The part links a reciprocating yoke to a displacer in a helium refrigerator and passes through a gas seal on the way. Heights count from the displacer's pin axis, at mid-stroke.
- Displacer: a 5 mm cross pin in a loose socket, 12.3 mm across, whose floor is at −9 mm.
- Yoke: underside at 63.5 mm, tapped M8 × 1 for 11.5 mm.
- Two plastic bushings of 12.03 mm bore, from 22.6 to 32.6 mm and from 37.4 to 47.4 mm, with a PTFE seal between them.
- Stroke ±12.5 mm at 120 rpm, in dry helium.
- Loads: 500 N along the axis, both ways, and 115 N sideways at the bushings.
- It must come off the yoke with ordinary tools.

Seal and bushings run dry on this surface for thousands of hours, so it is 440C, turned, hardened and ground to 11.96 mm. That leaves 0.07 mm of play in the bushings.

The upper end is an M8 × 1 stud, 10 mm long, with a 6.6 mm relief under the shoulder. The side load bends this joint with less than 115 × 41 = 4.7 N m. Tightening to 10 N m gives about 6 kN, which keeps the shoulder closed, so the full rod takes the bending and not the relief.

For the spanner there are two flats, 10 mm apart and 12 mm long, at the lower end. Even at the top of the stroke they stay about 6 mm below the bushings. The 5.03 mm pin hole runs parallel to the flats. The lower end stops 1 mm short of the socket's floor, so the pin alone carries the load.

CAD program (build123d, mm):

```python
"""Rod, stud upward. Here z counts from its lower end, 8 mm below the displacer's pin axis."""

from math import cos, radians, sin
from build123d import *

EDGE = 0.5
FLANGE_Z = 364.2
COLLAR_H = 50
HALF = 62.5
AXIS_Z = FLANGE_Z + COLLAR_H + HALF
THROW, END_GAP = 12.5, 1.5
BOSS_END = -27
ROD_D = 12
ROD_PIN = 5
STUD_D = 8
STUD_L = 10
ROD_FLATS, ROD_FLAT_L = 10, 12  # the stud is tightened to 10 N m, so that the rod's shoulder takes the bending
GUIDE_T = 20
HUB_H = 12
HUB_BORE = 14
TOP_1 = FLANGE_Z + COLLAR_H - GUIDE_T - END_GAP - THROW
ROD_L = AXIS_Z + BOSS_END - (TOP_1 + HUB_H - HUB_BORE)
ROD_PIN_Z = HUB_BORE - HUB_H / 2
ROD = [(0, 0), (ROD_D - 0.04, 0, EDGE), (ROD_D - 0.04, ROD_L, EDGE), (STUD_D, ROD_L), (STUD_D, ROD_L + STUD_L, 0.7), (0, ROD_L + STUD_L)]
ROD_RELIEF = (6.6, ROD_L, ROD_L + 1.5)


def polar(r, angle, centre=(0, 0)):
    return centre[0] + r * cos(radians(angle)), centre[1] + r * sin(radians(angle))


def chamfered(outline):
    """The corners of a half section as (radius, z), with its chamfers cut."""
    points, corners = [Vector(p[0] / 2, p[1]) for p in outline], []
    for k, p in enumerate(points):
        sides = (points[k - 1], points[(k + 1) % len(points)])
        corners += [p + (q - p).normalized() * outline[k][2] for q in sides] if len(outline[k]) > 2 else [p]
    return [(p.X, p.Y) for p in corners]


def turned(outline, mode=Mode.ADD):
    revolve(Face(Wire.make_polygon([(r, 0, z) for r, z in chamfered(outline)])), Axis.Z, mode=mode)


def grooved(*grooves, open_to=200):
    for d, low, high in grooves:
        turned([(d, low), (open_to, low), (open_to, high), (d, high)], Mode.SUBTRACT)


def drilled(d, start, way, depth):
    add(Solid.make_cylinder(d / 2, depth, Plane(origin=start, z_dir=way)), mode=Mode.SUBTRACT)


def cross_hole(d, z, angle=0):
    drilled(d, (*polar(-50, angle), z), (*polar(1, angle), 0), 100)


UP = (Align.CENTER, Align.CENTER, Align.MIN)

with BuildPart() as rod:
    turned(ROD)
    grooved(ROD_RELIEF)
    with GridLocations(0, ROD_FLATS + ROD_D, 1, 2):
        Box(ROD_D, ROD_D, ROD_FLAT_L, align=UP, mode=Mode.SUBTRACT)
    cross_hole(ROD_PIN + 0.03, ROD_PIN_Z)

result = rod.part
```
